- Joins a removable 280 mm tube carrier, 2 mm thick, to its shaft.
- Datum: the carrier's rear face, on the axis; distances run back.
- Shaft: 9.97 mm in diameter, with a 12 mm shoulder at 21.5 mm and a flat centred at 13 mm, 5.5 mm long.
- Carrier: four 4.5 mm holes on a 32 mm circle for M4 screws that reach 6.7 mm past the datum.
- A fixed cover starts 22 mm back, with an opening of 12 mm radius round the shaft.
- Hand pushes and pulls of 25 N at 116.5 mm radius: 2.9 N m of tipping. Drive torque 0.6 N m.
- The carrier's rim should run within about 0.5 mm from play in this joint.
- Splashes, ethanol wipes. 3,000 a year.

Wobble at the rim decides the bore's length. The hub uses all 21.5 mm up to the shaft's shoulder, so 0.03 mm of play becomes 0.03 / 21.5 x 140 = 0.2 mm at the rim. Face and bore are turned in one chucking, which keeps the carrier square to the shaft.

A 45 mm flange backs the carrier round its screws. It is 8 mm thick, so the M4 threads get the full 6.7 mm the screws offer. Behind it the hub narrows to a 22 mm neck, which ends just short of the cover and leaves room for a tool at the set screw.

The M4 set screw sits 13 mm from the carrier, over the shaft's flat. It holds the hub against the shoulder when a tube is pulled out.

Aluminium 6061 is ample for 2.9 N m, keeps the overhung mass near 42 g, and turns quickly from bar.

The part in OpenSCAD (millimetres):

```openscad
// Hub.

$fn = 96;

DISC_T = 2;
HUB_D = 45;
HUB_T = 8;
HUB_PCD = 32;
NECK_D = 22;
HUB_L = 21.5;
HUB_SET = 15;
NOSE_D = 10;
CHAMFER = 0.5;
eps = 0.01;

module body() {
    rotate_extrude()
        polygon([
            [0, 0],
            [HUB_D / 2 - CHAMFER, 0],
            [HUB_D / 2, CHAMFER],
            [HUB_D / 2, HUB_T - CHAMFER],
            [HUB_D / 2 - CHAMFER, HUB_T],
            [NECK_D / 2, HUB_T],
            [NECK_D / 2, HUB_L - CHAMFER],
            [NECK_D / 2 - CHAMFER, HUB_L],
            [0, HUB_L]
        ]);
}

module hub() {
    difference() {
        body();
        translate([0, 0, -eps])
            cylinder(d = NOSE_D, h = HUB_L + 2 * eps);
        for (a = [0 : 90 : 270])
            rotate([0, 0, a])
                translate([HUB_PCD / 2, 0, -eps])
                    cylinder(d = 4, h = HUB_T + 2 * eps);
        translate([0, 0, HUB_SET - DISC_T])
            rotate([0, 90, 0])
                cylinder(d = 4, h = NECK_D);
    }
}

hub();
```
